Wanted: the part that passes a shaft's torque to the side plate of a robot's flipper. One flipper can take 200 N·m, either way.

Measure outward from the end face of the 40 mm axle that surrounds the shaft. Axle and shaft turn separately. A 1.5 mm thrust washer lies on that face, and a shaft seal just inside it must be kept from mud. A circlip sits on the axle 3.8 mm back from the face.

The 25 mm shaft ends at 34 mm. Its last 17 mm have splines DIN 5480, 25 × 1 × 30 × 24. An M8 thread in its end takes a screw that holds everything on. The plate, 4 mm of 6061 aluminium, has its inner face at 34 mm; its holes will follow your pattern. Stay within 130 mm diameter.

The plate must come off for track changes. 120 a year.

A sleeve on the splines with a wide flange under the plate does it. The splines decide the material: 200 N·m at a mean radius of 12 mm, over 24 flanks of 0.9 × 17 mm, is about 45 MPa. 7075-T6 carries that at a third of steel's mass.

The flange is 100 mm across and 8 mm thick. Three 8 mm dowels on an 84 mm circle take the torque, 200/0.042/3 = 1,590 N each, so it doesn't rest on friction under the screws. Their seats are 7.98 mm, a press fit. Six M6 threads on 88 mm hold the plate. Six 14 mm holes lighten the flange.

At the inner end a 45 mm skirt, bored 41.5 mm, laps the axle by 3 mm. Its 0.75 mm gap, filled with grease, keeps mud from the seal and stops short of the circlip.

The hub is turned and broached. All flange holes are made in one set-up clocked on a spline, then it is anodised.

The model, in build123d:

```python
"""Flipper hub. z points outward along the shaft, and the axle's end face lies at z = 323."""

from functools import cache
from math import acos, cos, hypot, pi, radians, sin, tan
from build123d import *

FLIPPER_X = 332
AXLE_D = 40
AXLE_OUT = 323
SHAFT_D = 25
MUD_GAP = 0.75
HUB_LAP = 3
THRUST_T = 1.5
SPLINE_MODULE, SPLINE_TEETH, SPLINE_ANGLE, SPLINE_SHIFT = 1, 24, 30, -0.05  # DIN 5480 W 25 x 1 x 30 x 24 x 8f is the shaft
SPLINE_L = 17
PLATE_GAP = 50
PLATE_OUT = FLIPPER_X + PLATE_GAP / 2
HUB_PCD, HUB_FLANGE, HUB_FLANGE_T, HUB_D = 88, 100, 8, 45
HUB_DOWEL = (8, 10)
HUB_DOWEL_PCD = 84
ON_FLOOR = (Align.CENTER, Align.CENTER, Align.MIN)


def bolt_circle(pcd, count, start=0):
    return [(pcd / 2 * cos(radians(start + 360 * k / count)), pcd / 2 * sin(radians(start + 360 * k / count))) for k in range(count)]


def chamfered(line):
    """(d, z) points of a turned line; a third number breaks that corner."""
    points = []
    for k, (d, z, *edge) in enumerate(line):
        if not edge:
            points.append((d, z))
            continue
        before = line[k - 1][:2] if k else None
        after = line[k + 1][:2] if k + 1 < len(line) else None
        for other in (before, after):
            run = hypot((other[0] - d) / 2, other[1] - z)
            points.append((d + (other[0] - d) * edge[0] / run, z + (other[1] - z) * edge[0] / run))
    return points


def stepped(steps, bore=False, edge=0.5):
    """The turned line of (d, from, to) steps, with a lead-in on every edge that stands out."""
    way = 1 if bore else -1
    line = [(steps[0][0] + way * 4 * edge, steps[0][1])]
    for k, (d, start, end) in enumerate(steps):
        for z, other in ((start, k - 1), (end, k + 1)):
            rise = (steps[other][0] - d) * way if 0 <= other < len(steps) else 4 * edge
            line.append((d, z, edge) if edge and rise > 2 * edge else (d, z))
    line.append((steps[-1][0] + way * 4 * edge, steps[-1][2]))
    return chamfered(line)[1:-1]


def section(outside, inside=(), edge=0.5):
    """Half section of a turned piece about z."""
    inner = stepped(inside, True, edge) if inside else [(0, outside[0][1]), (0, outside[-1][2])]
    return half_section(stepped(outside, False, edge) + inner[::-1])


def half_section(points):
    with BuildSketch(Plane.XZ, mode=Mode.PRIVATE) as sketch:
        Polygon(*[(d / 2, z) for d, z in points], align=None)
    return sketch.sketch


def drill(points, d, z0, z1, plane=Plane.XY):
    """Pins for plain holes, to be subtracted from the part that is being built."""
    with BuildPart(mode=Mode.PRIVATE) as pins:
        with Locations(*[plane.location * Pos(x, y, z0) for x, y in points]):
            Cylinder(d / 2, z1 - z0, align=ON_FLOOR)
    return pins.part


DOWEL_D = 5
DOWEL_SEAT, HUB_DOWEL_SEAT = (d - 0.02 for d in (DOWEL_D, HUB_DOWEL[0]))  # press seats in aluminium for dowels ISO 2338 m6
SPLINE_PITCH = SPLINE_MODULE * SPLINE_TEETH
SPLINE_ROOT, SPLINE_BORE, SPLINE_MIDDLE, SPLINE_TIP, SPLINE_D = (SHAFT_D - k * SPLINE_MODULE for k in (2.3, 2, 1.1, 0.2, 0))  # DIN 5480: a hobbed shaft in a broached hub
SPLINE_THICK = SPLINE_MODULE * (pi / 2 + 2 * SPLINE_SHIFT * tan(radians(SPLINE_ANGLE)))
SHAFT_IN = 1.5  # where the shaft's inner end lies along z
SPLINES = [(SHAFT_IN, SHAFT_IN + SPLINE_L), (PLATE_OUT - SPLINE_L, PLATE_OUT)]
HUB_IN = AXLE_OUT + THRUST_T
HUB_SKIRT = (AXLE_D + 2 * MUD_GAP, AXLE_OUT - HUB_LAP, HUB_IN)
FLIPPER_HUB = ([(HUB_D, HUB_SKIRT[1], PLATE_OUT - HUB_FLANGE_T), (HUB_FLANGE, PLATE_OUT - HUB_FLANGE_T, PLATE_OUT)],
               [HUB_SKIRT, (SHAFT_D + 0.03, HUB_IN, SPLINES[1][0] - 1), (SPLINE_BORE, SPLINES[1][0] - 1, PLATE_OUT)])
HUB_HOLES, HUB_DOWELS, HUB_WEB, HUB_WEB_D = bolt_circle(HUB_PCD, 6, 30), bolt_circle(HUB_DOWEL_PCD, 3), bolt_circle(62, 6, 30), 14


def spline_flanks(play=0):
    """Three points on each flank, round the shaft from a gap on +x."""
    angle = radians(SPLINE_ANGLE)
    involute = lambda a: tan(a) - a
    half = lambda d: (SPLINE_THICK - play) / SPLINE_PITCH + involute(angle) - involute(acos(SPLINE_PITCH * cos(angle) / d))
    at = lambda d, a: (d / 2 * cos(a), d / 2 * sin(a))
    return [[at(d, 2 * pi * (k + 0.5) / SPLINE_TEETH - s * half(d)) for d in (SPLINE_ROOT, SPLINE_MIDDLE, SPLINE_D)[::s]] for k in range(SPLINE_TEETH) for s in (1, -1)]


@cache
def spline_outline(play=0):
    flanks = spline_flanks(play)
    with BuildSketch(mode=Mode.PRIVATE) as sketch:
        with BuildLine():
            for flank, following in zip(flanks, flanks[1:] + flanks[:1]):
                ThreePointArc(*flank)
                Line(flank[-1], following[0])
        make_face()
    return sketch.sketch


def splined_bore(z0, z1):
    with BuildPart(mode=Mode.PRIVATE) as bore:
        with BuildSketch(Plane.XY.offset(z0)):
            add(spline_outline())
        extrude(amount=z1 - z0)
    return bore.part


with BuildPart() as p:
    revolve(section(*FLIPPER_HUB), Axis.Z)
    add(splined_bore(HUB_IN, PLATE_OUT), mode=Mode.SUBTRACT)
    for holes, d in ((HUB_HOLES, 6), (HUB_DOWELS, HUB_DOWEL_SEAT), (HUB_WEB, HUB_WEB_D)):
        add(drill(holes, d, PLATE_OUT - HUB_FLANGE_T, PLATE_OUT), mode=Mode.SUBTRACT)

result = p.part
```
